- Task: reopen dental punch pliers when the hand relaxes, and hold them against their open stop.
- Datum: the pivot at 0,0, with the fixed jaw toward −x and its face at y = −7. A die wheel's rim ends at x = −29. From x = −23.5 the face curves up, at 3.5 mm radius, into a wall 72° steep.
- An M2.5 hole in that face, at x = −26, takes a screw with a 4.5 mm head.
- The moving jaw's face lies 7 mm from the pivot on the mouth's other side. It is 16.5° from parallel when open and goes 0.6° past parallel when closed. A punch stands on it 46 mm from the pivot.
- Both jaws are 8 mm wide.
- Closing should take 3 to 15 N, 90 mm from the pivot. A lever's own weight can take 23 Nmm.
- Life: 100,000 strokes, with washing and steam at 134 °C.
- Quantity: 4,000 a year.

The mouth is short and closes to about 14 mm, so the spring is a bowed leaf whose far end is free to slide.

- **Material:** 0.3 mm hard 301 strip, laser cut, as the volume won't pay for a stamping die; then formed and tempered.
- **Foot:** 4.6 mm of flat, just enough for the screw head between wheel and bend. The knee follows the jaw's curve 0.15 mm away, so the wall keeps the leaf from swinging about its one screw.
- **Bow:** 5.5 mm radius, kept low because the closing jaw comes to lie on the leg.
- **Leg:** the strip narrows from 8 mm in the bow to 3 mm along the leg, so that the leg bends too and relieves the bow.
- **Tip:** curled to 1.6 mm radius, to slide without scratching. It touches the open jaw about 40 mm from the pivot, short of the punch.
- **Preload:** the bow is formed 10 degrees more open than it sits.

I estimate 3.0 to 3.6 N to close, only just enough, and about 1,100 MPa when closed. Samples must be cycled.

The part in FreeCAD (millimetres):

```python
"""Leaf spring."""

import math

import FreeCAD as App
import Part
from FreeCAD import Vector

OPEN = 16.5  # from parallel jaws to the open stop
JAW_Y = -7
TIP_X = -51
LEAF_T, LEAF_W, LEAF_R = 0.3, 8, 0.8
LEAF_TIP_W, TAPER_FROM, TAPER_TO = 3, 3, 13  # it narrows between these heights, so that the leg bends too
LEAF_X, FOOT, RISE, LIP = -28.3, 4.6, 5, 0.9
KNEE, BOW, CURL = (3.5, 73), (5.5, 69), (1.6, 40)  # outer radius, angle; the bow stays low, as the closing jaw lies on the leg
LEAF_SCREW_X, LEAF_HOLE = -26, 2.7


def heading(angle):
    """The unit vector at an angle from +x."""
    return Vector(math.cos(math.radians(angle)), math.sin(math.radians(angle)), 0)


def leaf_path():
    """The leaf's outer face, with the pivot at 0,0; the leg is so long that the curl touches the open moving jaw.

    Gives the ends of its lines and the ends and middles of its arcs, each with the direction there.
    """
    jaw = heading(90 - OPEN)
    path = [(Vector(LEAF_X, JAW_Y, -LEAF_W / 2), 0)]

    def line(length):
        point, angle = path[-1]
        path.append((point + heading(angle) * length, angle))

    def arc(radius, turn):
        point, angle = path[-1]
        centre = point + heading(angle + 90) * radius
        for a in (angle + turn / 2, angle + turn):
            path.append((centre - heading(a + 90) * radius, a))

    line(FOOT)
    arc(*KNEE)
    line(RISE)
    arc(*BOW)
    point, angle = path[-1]
    centre = point + heading(angle + 90) * CURL[0]
    line((-JAW_Y - CURL[0] - centre.dot(jaw)) / heading(angle).dot(jaw))
    arc(*CURL)
    line(LIP)
    return path


def draw_side(points):
    """Draw one face of the leaf from its first point: lines with arcs between them."""
    edges = [Part.LineSegment(points[0], points[1]).toShape()]
    for i in (2, 5, 8):
        edges.append(Part.Arc(points[i - 1], points[i], points[i + 1]).toShape())
        edges.append(Part.LineSegment(points[i + 1], points[i + 2]).toShape())
    return edges


path = leaf_path()
outer = [point for point, angle in path]
inner = [point + heading(angle + 90) * LEAF_T for point, angle in path]

profile = draw_side(outer)
profile.append(Part.LineSegment(outer[-1], inner[-1]).toShape())
profile += draw_side(inner[::-1])
profile.append(Part.LineSegment(inner[0], outer[0]).toShape())
leaf = Part.Face(Part.Wire(profile)).extrude(Vector(0, 0, LEAF_W))

taper = Part.Face(Part.makePolygon([
    Vector(0, TAPER_FROM, LEAF_W / 2),
    Vector(0, TAPER_TO, LEAF_TIP_W / 2),
    Vector(0, 2 * TAPER_TO, LEAF_TIP_W / 2),
    Vector(0, 2 * TAPER_TO, LEAF_W / 2),
    Vector(0, TAPER_FROM, LEAF_W / 2),
])).extrude(Vector(TIP_X, 0, 0))
leaf = leaf.cut(taper).cut(taper.mirror(Vector(0, 0, 0), Vector(0, 0, 1)))

# round the corners of both ends
corners = [
    edge
    for face in leaf.Faces
    if any(abs(face.Area - LEAF_T * w) < 0.001 for w in (LEAF_W, LEAF_TIP_W))
    for edge in face.Edges
    if edge.Length < 2 * LEAF_T
]
leaf = leaf.makeFillet(LEAF_R, corners)

screw_hole = Part.makeCylinder(LEAF_HOLE / 2, LEAF_T, Vector(LEAF_SCREW_X, JAW_Y, 0), Vector(0, 1, 0))
result = leaf.cut(screw_hole)
Part.show(result)
```
